A 50 mL syringe hangs over the front of a robot's deck. If it leaks or breaks, its contents should land in a cup that the user can take out and empty. The datum is the syringe's axis on the deck.

- Two pins, 3 mm in diameter, stand 3 mm out of the deck at x ±18.
- A flat panel lies 34 mm behind the axis.
- A clear guard hangs above, with its foot 34.5 mm over the deck. It is 70 mm wide with a 2 mm wall, and round toward the front. The cup should continue its outline.
- The cup must lift off the pins and slide out forward under the guard.
- It must hold the whole syringe.
- Aqueous reagents, weak acids; washed often.
- 100 a year.

The pins and the guard set the height. To come out, the cup must rise more than 3 mm, so at 31 mm high it has 3.5 mm under the guard and clears the pins by 0.5 mm.

The outline is a D, 70 mm wide like the guard, with 0.3 mm to the panel. Walls are 4 mm, the rear one 3.7 mm. The well is 18 mm deep over about 3,360 mm², and the chamfer round its mouth adds 1 mL, so it holds 61 mL: a full syringe with some to spare. Its rear corners have a 4.5 mm radius, for the cutter and for a cloth.

A plain well wouldn't catch everything. The guard's inner face is 33 mm from the axis and the well's wall is at 31 mm, so what runs down the guard would drip on a flat rim and could run off outside. The well's mouth therefore has a 3 mm chamfer all round, sloping inward from 34 mm. It leaves a rim of 1 mm, and 0.7 mm at the rear. I ask the guard's designer for a 1.5 mm bevel on the outside of its foot, so that drops hang from its inner edge, at 33 to 33.5 mm, over that slope. What runs down the panel would pass behind the cup. I ask the panel's designer for a strip 65 mm wide and 3 mm thick, with its underside 36 mm over the deck; standing out 6 mm, it drips 2 mm inside the well's rear edge, and the lifted cup passes 1.5 mm under it. It is glued on with silicone once the panel is in place, because the panel is let down over the plunger's arm and the strip would catch on it. The silicone also fills the panel's slot for that arm behind the strip. A bead of it on each end of the strip, cured before the guard goes on, closes the 0.5 mm to the guard's sides; drops from there would miss the slope, which is rounded in the rear corners. The cup needs both the bevel and the strip to catch everything.

I mill it from acetal plate. It needs no coating that could chip, and it rinses clean. The floor is 13 mm thick. The pin holes are 5 mm deep from below, so they stay blind and cannot leak. They are 3.2 mm wide, with a countersink at the mouth that helps the user find the pins.

CAD program (CadQuery, mm):

```python
"""Drip cup. Origin: on the syringe's axis, on the deck."""

import cadquery as cq

PEG_DEEP = 5
PEG_HOLE = 3.2
FRAME_T = 10
FRAME_BACK = 94
PANEL_T = 2
PANEL_Y = FRAME_BACK - FRAME_T - PANEL_T
SYRINGE_Y = 48
GUARD_W = 70
CUP_H = 31
CUP_WALL = 4
CUP_FLOOR = 13
CUP_SLOPE = 3  # chamfer of the well's mouth, under the guard's inner edge
CUP_PEGS = 36
GUARD_BACK = PANEL_Y - SYRINGE_Y


def pair(pitch):
    return (-pitch / 2, pitch / 2)


def d_shape(width, back, z=0.0):
    """A sketch that is round toward -y and square at y = back."""
    return (
        cq.Workplane("XY", origin=(0, 0, z))
        .moveTo(-width / 2, back)
        .lineTo(-width / 2, 0)
        .threePointArc((0, -width / 2), (width / 2, 0))
        .lineTo(width / 2, back)
        .close()
    )


well = (
    d_shape(GUARD_W - 2 * CUP_WALL, GUARD_BACK - CUP_WALL, CUP_FLOOR)
    .extrude(CUP_H)
    .edges("|Z and >Y")
    .fillet(4.5)
)
mouth = cq.selectors.BoxSelector(
    (-GUARD_W / 2 + 1, -GUARD_W / 2 + 1, CUP_H - 1),
    (GUARD_W / 2 - 1, GUARD_BACK - 1, CUP_H + 1),
    boundingbox=True,
)

cup = (
    d_shape(GUARD_W, GUARD_BACK - 0.3)
    .extrude(CUP_H)
    .cut(well)
    .edges(mouth)
    .chamfer(CUP_SLOPE)
    .faces("<Z")
    .workplane(origin=(0, 0, 0))
    .pushPoints([(x, 0) for x in pair(CUP_PEGS)])
    .cskHole(PEG_HOLE, PEG_HOLE + 2, 90, depth=PEG_DEEP)
)

result = cup
```
